- Sets the tilt of a telescope mount's head by hand, and holds it there without a lock.
- Distances are from the axis of a swivel pin, which has an 8 mm bore and flat thrust faces 5.5 mm either side of that axis.
- On one side a barrel nut, M8 x 1 and 12 mm thick, travels between 27.5 and 60.2 mm.
- On the other side a knob sits against the pin. Its bore is 8 mm and 14 mm deep. Two M4 set screws at right angles stand 7.5 mm from its inner face, and an M4 countersunk screw enters from its outer end.
- The load is 830 N, pushing or pulling, with 1.3 N m at the knob.
- Dew and grease. 400 a year.

The load comes from both directions, so the swivel pin has to be gripped from both sides. An 11 mm collar bears on one face. The knob bears on the other, with 0.15 mm of end play.

When the load pulls the knob against the pin, set screws alone could slip. An M4 thread in the shank's end takes that pull instead: 830 N over 8.8 mm² is 94 N/mm². The set screws only pass the torque, on two flats.

The thread ends 62 mm from the pin, which keeps about 7 mm engaged at the far end of travel. With a 1 mm pitch its lead angle is about 2.5°, so it locks itself.

It is turned in one piece from 303 stainless bar. Behind the thread, a relief 2 mm long and 6.4 mm across lets the threading tool run out at the collar. 830 N there gives 26 N/mm².

The model, in FreeCAD:

```python
"""Latitude screw. M8 x 1 from the tip on z = 0 to the relief."""

import FreeCAD as App
import Part
from FreeCAD import Vector

PITCH = {2: 0.4, 3: 0.5, 4: 0.7, 5: 0.8, 6: 1, 12: 1.75}
PLAY, EDGE = 0.05, 0.5
RELIEF_W, RELIEF_DEEP = 2, 0.8  # behind turned threads
SCREW_M, SCREW_REACH = 8, 62  # from the swivel pin to the tip
SWIVEL_AF = 11
COLLAR_D, COLLAR_T, END_PLAY, SHANK_IN, FLAT_DEEP, FLAT_L = 11, 2.5, 0.15, 14, 0.5, 6
KNOB_M, KNOB_THREAD = 4, 8.5  # a screw in the shank's end holds the knob against the pull of the load
COLLAR_Z = SCREW_REACH - SWIVEL_AF / 2
KNOB_Z = SCREW_REACH + SWIVEL_AF / 2 + END_PLAY
KNOB_SET_Z = 7.5


def turned(*outline):
    """Revolves (diameter, z) corners about z."""
    points = [Vector(d / 2, 0, z) for d, z in outline]
    half = Part.Face(Part.makePolygon(points + points[:1]))
    return half.revolve(Vector(0, 0, 0), Vector(0, 0, 1), 360)


def tapped(d, depth, top):
    """A blind thread down from z = top, with two pitches of core hole under it that end in the drill's point."""
    core = d - PITCH[d]
    shoulder = top - depth
    bottom = shoulder - 2 * PITCH[d]
    return turned((0, top), (d, top), (d, shoulder), (core, shoulder), (core, bottom), (0, bottom - 0.3 * core))


collar, end, root, d = COLLAR_Z - COLLAR_T, KNOB_Z + SHANK_IN, SCREW_M - 2 * RELIEF_DEEP, SCREW_M - PLAY
screw = turned(
    (0, 0), (root, 0), (SCREW_M, RELIEF_DEEP),
    (SCREW_M, collar - RELIEF_W), (root, collar - RELIEF_W), (root, collar),
    (COLLAR_D, collar), (COLLAR_D, COLLAR_Z), (d, COLLAR_Z),
    (d, end - EDGE), (d - 2 * EDGE, end), (0, end),
)
for x, y in [(SCREW_M - FLAT_DEEP, 0), (0, SCREW_M - FLAT_DEEP)]:
    corner = Vector(x - SCREW_M / 2, y - SCREW_M / 2, KNOB_Z + KNOB_SET_Z - FLAT_L / 2)
    screw = screw.cut(Part.makeBox(SCREW_M, SCREW_M, FLAT_L, corner))  # flats for the set screws
screw = screw.cut(tapped(KNOB_M, KNOB_THREAD, end))

result = screw
Part.show(result)
```
